Turns a robot's wheel hub from the gear set inside it. Datum: the wheel's axis and the hub's outer face; outward is positive, in mm.

- Gear output: steel hexagon, 19 across flats, from -5.5 to +10.
- Hub: 95 bore, 114 outside, twelve M3 threads on a 105 circle. The joint must keep water from the bearings.
- Inside, the fixed axle ends at -5.5.
- The rim slides on over this part and the hub, with a 114.1 bore.
- An outer cap lies at +11, held by twelve M3 screws on a 69 circle, the first at 15° from a hub screw. It seals with a 30 × 1.5 O-ring round the hexagon.
- Torque: 90 N m at peak, in both directions.
- Outdoors, mud and spray; 800 a year.

The hexagon decides the material. Over 15 mm of engagement, 90 N m presses its flats with about 100 MPa at the corners if they fit perfectly. With 0.1 mm of play contact is narrower and harsher, so I take 7075 rather than a softer aluminium. The hexagon is broached right through, 19.1 mm across flats, which needs an open bore; the cap closes it.

The body is turned from both sides. A 5 mm spigot centres it in the hub and ends 0.5 mm short of the axle. A groove in the spigot, 2 mm wide, holds an O-ring against water. The flange is 114 mm across, so the rim passes over it.

Twelve sunk M3 screws join it to the hub. Torque asks 90 / 0.0525 = 1.7 kN of friction from all of them, or 143 N each. A raised drum, 96 mm across, brings the face out to the cap, with twelve M3 threads and a 1.15 mm deep face groove for the cap's O-ring.

The model, in FreeCAD:

```python
"""Hub cover. The drive flange: it takes the gear set's hexagon and turns the hub.

z points outward along the wheel's axis; the hub's outer face, the brief's zero, is at z = 39."""

import FreeCAD as App
import Part
from FreeCAD import Vector
from math import cos, hypot, radians, sin

PITCH = {3: 0.5, 4: 0.7, 5: 0.8, 6: 1, 8: 1.25, 12: 1.75}
CLEAR = {3: 3.4, 4: 4.5, 5: 5.5, 6: 6.6, 8: 9}
HUB_BEARING = (75, 95, 10)
GEAR_HEX = 19
TUBE_TIP = 33.5
HUB_D = 114
HUB_FACE = 39
HUB_SCREW_R, HUB_SCREWS = 52.5, 12
CAP_D = 96
CAP_V = 50
CAP_SCREW_R = 34.5
CAP_SCREWS = 12
O_RING_V, O_RING_GROOVE = 36.5, (92.7, 2)  # for 92 x 1.5
CAP_GROOVE = (32.5, 2.5, 1.15)  # middle diameter, width and depth, for 30 x 1.5 round the hexagon

Z = Vector(0, 0, 1)


def polar(r, angles):
    return [(r * cos(radians(a)), r * sin(radians(a))) for a in angles]


def circle(r, count, start=0):
    return polar(r, [start + 360 * k / count for k in range(count)])


def lifted(points, z):
    return [Vector(x, y, z) for x, y in points]


def outline(points):
    """A face through corners given as vectors."""
    return Part.Face(Part.makePolygon(points + points[:1]))


def chamfered(points):
    """A turned contour (r, z) in which a third number is the chamfer at that corner."""
    out = []
    for k, (r, z, *c) in enumerate(points):
        if not c:
            out.append((r, z))
            continue
        for other in (points[k - 1], points[(k + 1) % len(points)]):
            length = hypot(other[0] - r, other[1] - z)
            out.append((r + (other[0] - r) * c[0] / length, z + (other[1] - z) * c[0] / length))
    return out


def turned(points):
    """The solid that a contour (r, z) sweeps round the z axis."""
    half_section = outline([Vector(r, 0, z) for r, z in chamfered(points)])
    return half_section.revolve(Vector(0, 0, 0), Z, 360)


def drilled(d, depth, thread, thread_depth):
    """What a drill, and a tap after it, take out below z = 0."""
    mouth = [(thread / 2, 0), (thread / 2, -thread_depth), (d / 2, -thread_depth)]
    return turned([(0, 0), *mouth, (d / 2, -depth), (0, -depth - 0.3 * d)])


def tapped(d, depth):
    """A blind thread, drilled three pitches deeper."""
    return drilled(d - PITCH[d], depth + 3 * PITCH[d], d, depth)


def relief(d, start, end, outside):
    """A groove of diameter d, to be taken from a shaft."""
    return turned([(d / 2, start), (outside / 2 + 1, start), (outside / 2 + 1, end), (d / 2, end)])


HUB_BORE_R = HUB_BEARING[1] / 2 - 0.015  # N7 for a ring that turns under its load; retaining compound holds it when the hub is hot
HUB_HOLES = circle(HUB_SCREW_R, HUB_SCREWS)
CAP_HOLES = circle(CAP_SCREW_R, CAP_SCREWS, 15)
HUB_COVER_V = HUB_FACE + 6
HUB_COVER_PROFILE = [(0, TUBE_TIP + 0.5), (HUB_BORE_R - 0.02, TUBE_TIP + 0.5, 0.5), (HUB_BORE_R - 0.02, HUB_FACE), (HUB_D / 2, HUB_FACE, 0.4), (HUB_D / 2, HUB_COVER_V, 0.5),
                     (CAP_D / 2, HUB_COVER_V), (CAP_D / 2, CAP_V, 0.4), (0, CAP_V)]
HUB_COVER_GROOVE = (O_RING_GROOVE[0], O_RING_V - O_RING_GROOVE[1] / 2, O_RING_V + O_RING_GROOVE[1] / 2)
HUB_SINK, HUB_HEX = (6, 3.2), GEAR_HEX + 0.1

cover = turned(HUB_COVER_PROFILE)
cover = cover.cut(relief(*HUB_COVER_GROOVE, 2 * HUB_BORE_R))

hexagon = outline(lifted(circle(HUB_HEX / 2 / cos(radians(30)), 6), CAP_V))
cover = cover.cut(hexagon.extrude(Vector(0, 0, -CAP_V)))

groove_base = Vector(0, 0, CAP_V - CAP_GROOVE[2])
groove = Part.makeCylinder((CAP_GROOVE[0] + CAP_GROOVE[1]) / 2, CAP_GROOVE[2], groove_base)
groove = groove.cut(Part.makeCylinder((CAP_GROOVE[0] - CAP_GROOVE[1]) / 2, CAP_GROOVE[2], groove_base))
cover = cover.cut(groove)

for p in lifted(HUB_HOLES, HUB_COVER_V):
    cover = cover.cut(Part.makeCylinder(HUB_SINK[0] / 2, HUB_SINK[1], p, -Z))
    cover = cover.cut(Part.makeCylinder(CLEAR[3] / 2, 7, p, -Z))

cap_thread = tapped(3, 7.5)
for p in lifted(CAP_HOLES, CAP_V):
    cover = cover.cut(cap_thread.translated(p))

result = cover.removeSplitter()
Part.show(result)
```
